A sanding table tilts beside an upright belt arm. This plate links the table's right side to the arm; 1,500 a year.

Origin: the tilt axis, which is the table's top edge next to the belt. Distances are "out" toward the user, "in" toward the arm, and down.
- The plate slides on a flat side face of the arm.
- Fixed in that face: a bush 11.8 mm across, 25.4 in and 11.8 down, whose collar leaves 3.5 mm for the plate; and an M8 thread for a hand knob, 22.6 in and 62 down.
- The table's underside is 25 down; from 26.7 out it slopes up toward the belt at 42 degrees, to 1 below the axis. Its M6 threads are 48 and 135 out, 13 mm from the arm's face toward the table's middle.
- Tilt: 45 degrees down, and 2 degrees past square for setting.
- The table's gap to the belt is set once, by ±2 mm.
- The table's left side has a like plate and knob. With both knobs out, the table must lift off without tools.
- Worst load: 100 N, 215 out, all on this side.

No pin can stand on the tilt axis, since the table's edge is there. So I guide the plate by two arcs about that axis: a 12.2 mm slot at 28 mm radius on the bush, and an 8.3 mm slot at 66 mm radius for the knob's screw. The second runs from 2 degrees past square to 45 degrees down, so its ends are the stops. The bush slot is open at the top, and with both knobs out the plate swings up and off.

It is 3 mm S235 sheet, which fits under the bush's collar, laser cut, folded and powder coated. The coat, 0.06 to 0.1 mm on each wall, takes 0.12 to 0.2 mm of the play on the bush. A 12 mm slot has only 0.2 mm there and could jam, so the bush slot is cut 12.2 mm wide, which leaves 0.2 to 0.28 mm under the coat. I ask the left plate's designer for the same width. A 25 mm flange goes under the table, with slots that allow the ±2 mm.

The load puts 100 x 167 / 87 = 192 N on the outer screw. At 80 mm out the plate is 14 mm deep, and 192 x 55 / 98 gives 108 MPa even without the flange. Nearer the arm it deepens.

The part in CadQuery (millimetres):

```python
"""Right tilt plate. The slot for the bush is open at the top: with the two knobs out, the table swings up and off"""

from math import cos, radians, sin
import cadquery as cq

PLATE = 3
TABLE_T = 25
TILT = 45
PAST_SQUARE, TABLE_SET = 2, 2  # degrees of slot beyond square, and the play with which the gap is set once at assembly
BUSH_D = 12.2  # width of the slot for the 11.8 bush, of which powder coat takes up to 0.2
ARM_SCREW_IN = 13
ARM_TIP = 14
BELT_TABLE = dict(drop=0, screws=(-48, -135), head=90, slot=66, lock=20, bush=(28, 65))


def swung(radius, angle):
    """A point at an angle from straight below a pivot."""
    return radius * sin(radians(angle)), -radius * cos(radians(angle))


def flange(start, length, height, t):
    """A flange folded toward +y, with an inside radius of t, along x from the start of the sheet's outside edge."""
    c = cos(radians(45))
    return (
        cq.Workplane("YZ", origin=start)
        .moveTo(0, -2 * t)
        .threePointArc((2 * t * (1 - c), -2 * t * (1 - c)), (2 * t, 0))
        .lineTo(height, 0)
        .lineTo(height, -t)
        .lineTo(2 * t, -t)
        .threePointArc((t * (2 - c), -t * (2 - c)), (t, -2 * t))
        .close()
        .extrude(length)
    )


def seat(table):
    """The table's underside, from its axis."""
    return table["drop"] - TABLE_T


def curved_slot(radius, start, end, width):
    """A slot through the plate between two angles from straight below the origin."""
    outer, inner, middle = radius + width / 2, radius - width / 2, (start + end) / 2
    return (
        cq.Workplane("XZ")
        .moveTo(*swung(outer, start))
        .threePointArc(swung(outer, middle), swung(outer, end))
        .tangentArcPoint(swung(inner, end), relative=False)
        .threePointArc(swung(inner, middle), swung(inner, start))
        .tangentArcPoint(swung(outer, start), relative=False)
        .close()
        .extrude(PLATE)
    )


def tilt_arm(table, upper, arc, lower, guide):
    """A plate about its axis with a flange under the table: upper edge, an arc, lower edge, and the cut for the bush. Its inner face is y = 0."""
    tip, root, head, under = table["screws"][1] - 15, table["screws"][0] + 14, table["head"], seat(table)
    lock = curved_slot(table["slot"], table["lock"] + PAST_SQUARE, table["lock"] - TILT, 8.3)
    arm = (
        cq.Workplane("XZ")
        .polyline([swung(head, arc[1]), *lower, (tip, under - ARM_TIP), (tip, under), *upper, swung(head, arc[0])])
        .threePointArc(swung(head, (arc[0] + arc[1]) / 2), swung(head, arc[1]))
        .close()
        .extrude(PLATE)
        .cut(guide)
        .cut(lock)
    )

    # room for the bend, and a relief slot at its inner end
    notch = cq.Workplane("XZ").center((tip + root) / 2, under).rect(root - tip, 4 * PLATE).extrude(PLATE)
    relief = cq.Workplane("XZ").center(root + PLATE / 2, under).slot2D(6 * PLATE, PLATE, 90).extrude(PLATE)
    arm = arm.cut(notch).cut(relief).union(flange((tip, -PLATE, under), root - tip, 25, PLATE))

    screws = (
        cq.Workplane("XY", origin=(0, 0, under))
        .pushPoints([(u, ARM_SCREW_IN) for u in table["screws"]])
        .slot2D(2 * TABLE_SET + 6.6, 6.6)
        .extrude(-PLATE)
    )
    return arm.cut(screws)


under, (radius, angle) = seat(BELT_TABLE), BELT_TABLE["bush"]
guide = curved_slot(radius, 100, angle - TILT - 2, BUSH_D)

result = tilt_arm(BELT_TABLE, [(-24, under), (3, -1), (43, -1), (35, -34)], (30, -44), [(-80, under - ARM_TIP)], guide)
```
